In a laboratory hotplate, two metal-sheathed temperature probes lie just under a 230 V foil heater. One insulating sheet already covers the foil's lower side, but it has windows for the terminals' feet. A second barrier is needed, 20,000 a year.

From the heater's centre, in mm:
- The live track reaches 80.5 each way. Cover it with at least 6 to spare.
- The room is 178 square with 10 mm corners.
- Two terminal legs, 7 wide and 0.5 thick, pass down at (±5.5, 72). Each bends rearward above this barrier into a live foot that ends at y = 80; the bend's inner radius of 0.6 dips into it.
- The 2 mm probes press on the lower face. One runs along x = −4 from y = 62 to 7, the other along y = 62 from x = 4 to 59.
- The foil reaches 590 °C.
- Added thickness weakens a magnetic drive through the heater.

Two live feet would face the probes through the windows of the sheet above, so this sheet has to close them off. I use phlogopite mica, which is good for about 700 °C and so still insulates at the foil's temperature, and cut it on a steel-rule die. Muscovite, the commoner mica, won't do: it is good for only about 500 °C.

It is 0.5 mm thick, to cost the magnetic drive little. At 173.5 mm square it passes the live track by 6.2 mm on every side and still fits the room. Its corners have a 6 mm radius, which gives 6.2 mm beyond the track's corners too and clears the room's corners by 1.5 mm. An 8 mm radius would leave only 5.5 mm beyond the track's corners, 0.5 mm less than needed.

The only openings are two slots of 7.6 × 3.2 mm. They give the 7 mm legs 0.3 mm at each end and clear the bends, while 6.4 mm of each foot stays covered. Full windows would leave the feet bare towards the probes. From a slot's edge to the nearest probe is 7.4 mm.

Between the slots a web of 3.4 mm remains, as I keep webs in die-cut mica above 3 mm.

CAD program (CadQuery, mm):

```python
"""Guard mica. The second layer between the mains and the sensors. It shuts the terminals' feet in."""

import cadquery as cq

DUCT_AT = (0, 68)
MICA_W = 173.5
MICA_R = 6  # keeps 6.2 beyond the live track's corners
MICA_T = 0.5  # phlogopite, for 700 C
TERMINAL_W = 7
LEAD_X = 5.5
LEAD_Y = DUCT_AT[1] + 4
LEADS = [(-LEAD_X, LEAD_Y), (LEAD_X, LEAD_Y)]
LEG_WINDOW = (TERMINAL_W + 0.6, 3.2, 0.5)


def make_sheet():
    return (
        cq.Workplane("XY")
        .rect(MICA_W, MICA_W)
        .extrude(MICA_T)
        .edges("|Z")
        .fillet(MICA_R)
    )


window_w, window_h, window_r = LEG_WINDOW
windows = (
    cq.Workplane("XY")
    .pushPoints(LEADS)
    .rect(window_w, window_h)
    .extrude(MICA_T)
    .edges("|Z")
    .fillet(window_r)
)

result = make_sheet().cut(windows)
```
